To free a 6 mm tube from a push-in air fitting, the user presses a collar round the tube, with about 20 N. The collar slides in a brass guide ring and must not come out. From the ring's inner end, the ring is bored 8.7 mm for 2.4 mm, then 8 mm up to its outer face at 4.4 mm; its flange is 11 mm across. Sprung teeth grip the tube just inside. At 6.9 mm diameter they lie 0.4 mm beyond the ring's inner end, and pushing them 0.7 mm further frees the tube. The collar goes in from outside, after the ring is fitted. Annual quantity: 80,000.

Acetal slides on brass and is springy enough for a snap fit, so one moulding can do everything. Four slots, 1 mm wide, split the sleeve into legs. They fold inward as the 8.55 mm barb passes the 8 mm bore, then open behind its step and keep the button in.

The nose is 6.9 mm across and rests 0.1 mm short of the ring's inner end. A 9 mm hub stops on the ring's outer face after 1.2 mm of travel. The nose therefore meets the teeth after 0.5 mm and pushes them the 0.7 mm that they need. With a tube in place the legs can't fold far, because the 6.2 mm bore leaves only 0.1 mm a side.

The head is 11.8 mm across and 1.8 mm thick, a little wider than the ring's flange, so a fingertip finds it. Its mouth is chamfered 0.5 mm to lead the tube in. The release force is to be tested.

The model, in build123d:

```python
"""Release button."""

from build123d import *

EDGE = 0.3  # broken edges and small lead-ins
CHAMFER = 0.5
TUBE_SOCKET_END = 17.8
TUBE_BORE = 6.2
TUBE_SEAL_X = 10.4
TUBE_SEAL_L = 2
BACK_RING_L = 2.4
GRIP_T = 0.2
GUIDE_FLANGE_L = 1.6
GUIDE_RECESS_L = 2.4
BUTTON_D, BUTTON_T, BUTTON_R, BUTTON_FACE = 11.8, 1.8, 0.5, 23
BUTTON_HUB_D, BUTTON_TRAVEL, SLEEVE_D = 9, 1.2, 7.8
BUTTON_BARB_D, BUTTON_BARB_LAND = 8.55, 0.4
BUTTON_NOSE_D, BUTTON_NOSE_Z = 6.9, 0.1  # pressed home with about 20 N, the legs land on the tube and the nose opens the teeth to 6.2
BUTTON_SLOTS, BUTTON_SLOT_W, BUTTON_SLOT_L = 4, 1, 5.4
BACK_RING_X = TUBE_SEAL_X + TUBE_SEAL_L
GRIP_X = BACK_RING_X + BACK_RING_L
GUIDE_X = GRIP_X + GRIP_T
GUIDE_SHANK_L = TUBE_SOCKET_END - GUIDE_X
GUIDE_L = GUIDE_SHANK_L + GUIDE_FLANGE_L
BUTTON_L = BUTTON_FACE - GUIDE_X
BUTTON_BARB_Z = GUIDE_RECESS_L
BUTTON_HUB_Z = GUIDE_L + BUTTON_TRAVEL
ON_BASE = (Align.CENTER, Align.CENTER, Align.MIN)


def boss(d, z0, z1, plane=Plane.XY, mode=Mode.ADD):
    with Locations(plane.offset(z0)):
        Cylinder(d / 2, z1 - z0, align=ON_BASE, mode=mode)


def bore(d, z0, z1, plane=Plane.XY):
    boss(d, z0, z1, plane, Mode.SUBTRACT)


def taper(d0, z0, d1, z1, plane=Plane.XY, mode=Mode.ADD):
    with Locations(plane.offset(z0)):
        Cone(d0 / 2, d1 / 2, z1 - z0, align=ON_BASE, mode=mode)


def rims(part, *circles, plane=Plane.XY):
    """The circular edges at each (diameter, height above the plane)."""
    return [edge for d, z in circles for edge in part.edges().filter_by(GeomType.CIRCLE)
            if abs(edge.radius - d / 2) < 1e-4 and (edge.arc_center - plane.offset(z).origin).length < 1e-4]


def button_slots():
    """The slots that part the button's sleeve into springy legs."""
    with BuildPart() as slots:
        for k in range(BUTTON_SLOTS):
            with BuildSketch(Plane.YZ.rotated((0, 0, 360 / BUTTON_SLOTS * k)).offset(TUBE_BORE / 4)):
                SlotOverall(2 * BUTTON_SLOT_L, BUTTON_SLOT_W, rotation=90)
            extrude(amount=SLEEVE_D / 2)
    return slots.part


flange_z = BUTTON_L - BUTTON_T
with BuildPart() as button:
    taper(BUTTON_NOSE_D, BUTTON_NOSE_Z, BUTTON_BARB_D, BUTTON_BARB_Z - BUTTON_BARB_LAND)
    boss(BUTTON_BARB_D, BUTTON_BARB_Z - BUTTON_BARB_LAND, BUTTON_BARB_Z)
    boss(SLEEVE_D, BUTTON_BARB_Z, BUTTON_HUB_Z)
    boss(BUTTON_HUB_D, BUTTON_HUB_Z, flange_z)
    boss(BUTTON_D, flange_z, BUTTON_L)
    fillet(rims(button, (BUTTON_D, flange_z), (BUTTON_D, BUTTON_L)), BUTTON_R)
    fillet(rims(button, (BUTTON_HUB_D, flange_z)), EDGE)
    bore(TUBE_BORE, 0, BUTTON_L)
    chamfer(rims(button, (TUBE_BORE, BUTTON_L)), CHAMFER)
    add(button_slots(), mode=Mode.SUBTRACT)

result = button.part
```
